- Centre post on which a stainless cam plate turns 21° to lock a vessel's lid. It also keeps the plate on when the lid swings up to vertical.
- Datum: the lid's top face, on its centre line.
- Cam plate: 5 mm thick, 20 mm bore, underside 24.1 mm above the lid. It rests on other supports and must turn freely by hand.
- The lid has one M6 thread on the centre line, 8.5 mm deep.
- Insulation begins 45 mm above the lid.
- Side load at the plate: up to 200 N when someone forces the lever.
- It gets as hot as the lid, up to 135 °C, with high-temperature grease.
- One per product, 400 a year.

Stainless rubbing on stainless tends to gall, so the post is brass. C360 also turns fast, and the whole piece comes off the bar in one go.

The neck is 19.76 mm in diameter, 0.24 mm loose in the plate's bore. It is 29.4 mm long, which leaves 0.3 mm over the plate, so tightening the screw can't clamp it. A 30 mm head, 3.6 mm thick, overlaps the bore by 5 mm all round and holds the plate when the lid stands upright.

One M6 × 40 screw passes through a 6.2 mm hole and enters the lid by 7 mm. The broad foot resists tipping: 200 N at 26.6 mm needs 200 × 26.6 / 9.88 = 540 N of clamping, and an M6 screw gives several times that. The post is 33 mm high, so even the screw's 6 mm head stays 6 mm below the insulation.

The model, in FreeCAD:

```python
"""Cam pivot."""

import FreeCAD as App
import Part
from FreeCAD import Vector

DECK_T = 1.5
DECK_Z = 880
RIM_T = 22
LAND_H = 23.5
BREAK_T = 2
RIM_Z = DECK_Z - DECK_T - BREAK_T - RIM_T
LID_T = 14
LID_Z = RIM_Z + LAND_H + 3
LID_TOP = LID_Z + LID_T
BOLT_UP = 12
CAM_Z = LID_TOP + 2 * BOLT_UP + 0.1
LEVER_T = 5
PIVOT_D = 20

PIVOT_NECK = CAM_Z - LID_TOP + LEVER_T + 0.3
PIVOT_H = 33

neck = Part.makeCylinder(PIVOT_D / 2 - 0.12, PIVOT_NECK)
head = Part.makeCylinder(15, PIVOT_H - PIVOT_NECK, Vector(0, 0, PIVOT_NECK))  # keeps the cam plate on its supports
bore = Part.makeCylinder(6.2 / 2, PIVOT_H)

result = neck.fuse(head).cut(bore).removeSplitter()
Part.show(result)
```
